- Turns the shaft of a hand mill. Datum: the hub's inner face, on the shaft's axis; heights run outward.
- Shaft: a 1:10 taper, 14.5 mm in diameter at the datum, with one flat 5.2 mm from the axis there, tapering likewise. It ends at 18 mm; an M8 stud goes on to 32 mm. Nut and washer need the last 11 mm.
- Grip: spins on a pin with an 8 mm tenon, to be riveted through the crank. The grip's inner end is 18 mm across.
- Steady torque 11 N m, with at most 65 N of push.
- Jam: 150 N at the grip's middle, 41 mm beyond the crank's outer face.
- The shaft slides a little in use. At its inner end, fixed parts of the mill reach 13 mm high beyond 52 mm radius, and 23 mm high from 114 to 187 mm.
- Nothing may swing beyond 270 mm radius.
- It will be dropped. 5,000 a year.

65 N at 11 N m needs at least 169 mm of radius; 202 mm brings the push down to 54 N.

The arm leaves the hub at 12.5 mm and steps out to 34.5 mm. Its inner face is then 29.5 mm high, 6.5 mm clear of the highest fixed part. Its section is an oval, 17 mm in the direction of the push and 10 mm thick. At the hub's edge the jam gives 150 × 185 = 27.8 N m over 284 mm³, or 98 MPa.

Ductile iron carries that with a wide margin and bends rather than snaps when dropped. The crank is sand cast flat, and the oval draws from both mould halves.

The hub is 21 mm long, 3 mm more than the shaft's taper, so the nut can pull it tight. The tapered hole is milled with its flat, and the corners beside the flat are cleared by the cutter. The outer boss is faced on both sides, 15 mm thick, with an 8.1 mm hole for the tenon.

The model, in FreeCAD:

```python
"""Crank."""

import math
import FreeCAD as App
import Part
from FreeCAD import Vector

STOCK = 1.5
CRANK_SEAT_D = 14.5
CRANK_FLAT = 5.2
SEAT_TAPER = 0.05
SEAT_RELIEF_D = 5  # the hole's corners are cleared by the cutter
CRANK_R = 202
HUB_L = 21
HUB_D = 33.5
HUB_END_D = 29
ARM_T, ARM_LOW, ARM_HIGH, ARM_BENDS, ARM_BEND_R = 10, 12.5, 34.5, (31, 69), 45
ARM_W = 17
END_D, END_T, END_BOSS_D, END_BOSS_H = 22, 12, 15, 3
FERRULE_D = 18
PIN_HOLE = 8.1
FLAT_W = math.sqrt(CRANK_SEAT_D**2 - 4 * CRANK_FLAT**2)
END_TOP = ARM_HIGH + END_T / 2
END_BOTTOM = END_TOP - END_T - END_BOSS_H
Y = Vector(0, 1, 0)


def outline(*corners, closed=True):
    """A wire through corners (x, y), or (x, y, radius) where they are rounded."""
    points = [Vector(corner[0], corner[1], 0) for corner in corners]
    edges = []
    for i, (x, y, *radius) in enumerate(corners):
        start = end = points[i]
        arc = None
        if radius:
            r = radius[0]
            back = (points[i - 1] - points[i]).normalize()
            ahead = (points[(i + 1) % len(points)] - points[i]).normalize()
            half = back.getAngle(ahead) / 2
            start = points[i] + back * (r / math.tan(half))
            end = points[i] + ahead * (r / math.tan(half))
            middle = points[i] + (back + ahead).normalize() * (r / math.sin(half) - r)
            arc = Part.Arc(start, middle, end).toShape()
        if i == 0:
            first = start
        else:
            edges.append(Part.LineSegment(last, start).toShape())
        if arc:
            edges.append(arc)
        last = end
    if closed:
        edges.append(Part.LineSegment(last, first).toShape())
    return Part.Wire(edges)


def revolved(*corners):
    """A round body about y, from corners (r, y) or (r, y, radius)."""
    return Part.Face(outline(*corners)).revolve(Vector(0, 0, 0), Y, 360)


def crank_seat(depth):
    """The tapered seat's radius, and its flat's distance from the axis, at a depth in the crank's hub."""
    return CRANK_SEAT_D / 2 - SEAT_TAPER * depth, CRANK_FLAT - SEAT_TAPER * depth


def crank_hole():
    """The tapered hole with one flat, from y = 0."""
    small, flat = crank_seat(HUB_L)
    low = flat - SEAT_RELIEF_D - 0.02
    side = (FLAT_W + SEAT_RELIEF_D) / 2
    r = SEAT_RELIEF_D / 2
    sections = []
    for depth in (0, HUB_L):  # a slot along the flat clears its corners
        high = crank_seat(depth)[1]
        section = outline((low, -side, r), (high, -side, r), (high, side, r), (low, side, r))
        section = section.rotated(Vector(0, 0, 0), Vector(1, 0, 0), 90)
        sections.append(section.translated(Vector(0, depth, 0)))
    slot = Part.makeLoft(sections, True, True)
    beyond_flat = Part.makeBox(HUB_D, 3 * HUB_L, HUB_D, Vector(flat - 1, -1.5 * HUB_L, -HUB_D / 2))
    cone = Part.makeCone(CRANK_SEAT_D / 2, small, HUB_L, Vector(0, 0, 0), Y).cut(beyond_flat)
    return slot.fuse(cone)


def crank_casting():
    """The hub stands on y = 0 and the arm reaches along -x."""
    path = outline(
        (0, ARM_LOW), (-ARM_BENDS[0], ARM_LOW, ARM_BEND_R),
        (-ARM_BENDS[1], ARM_HIGH, ARM_BEND_R), (-CRANK_R, ARM_HIGH), closed=False)
    ellipse = Part.Ellipse(
        Vector(0, ARM_LOW, ARM_W / 2), Vector(0, ARM_LOW + ARM_T / 2, 0), Vector(0, ARM_LOW, 0))
    arm = path.makePipeShell([Part.Wire(ellipse.toShape())], True, False)
    hub = revolved(
        (0, -STOCK - 0.4), (HUB_END_D / 2 - 0.5, -STOCK), (HUB_D / 2 + 1, HUB_L / 2, 30),
        (HUB_END_D / 2 - 0.5, HUB_L + STOCK), (0, HUB_L + STOCK + 0.4))
    body = arm.fuse(hub)
    # the edge where the arm leaves the hub
    junction = App.BoundBox(-HUB_D / 2, 0, -ARM_W, 0, HUB_L, ARM_W)
    body = body.makeFillet(4, [edge for edge in body.Edges if junction.isInside(edge.BoundBox)])
    under = END_TOP - END_T
    end = revolved(
        (0, END_BOTTOM - STOCK - 0.3), (END_BOSS_D / 2, END_BOTTOM - STOCK), (END_BOSS_D / 2, under - 0.5), (END_D / 2, under, 3), (END_D / 2, END_TOP - 0.3, 2.5),
        (FERRULE_D / 2 - 1, END_TOP - 0.2), (FERRULE_D / 2 - 1, END_TOP + STOCK), (0, END_TOP + STOCK + 0.3))
    return body.fuse(end.translated(Vector(-CRANK_R, 0, 0)))


crank = crank_casting()
for x, low, high, d in ((0, 0, HUB_L, HUB_D), (-CRANK_R, END_BOTTOM, END_TOP, END_D)):  # both bosses faced on both sides
    crank = crank.cut(Part.makeCylinder(d / 2, 2 * STOCK, Vector(x, low - 2 * STOCK, 0), Y))
    crank = crank.cut(Part.makeCylinder(d / 2, 2 * STOCK, Vector(x, high, 0), Y))
crank = crank.cut(crank_hole())
crank = crank.cut(Part.makeCylinder(PIN_HOLE / 2, END_TOP, Vector(-CRANK_R, 0, 0), Y))

result = crank
Part.show(result)
```
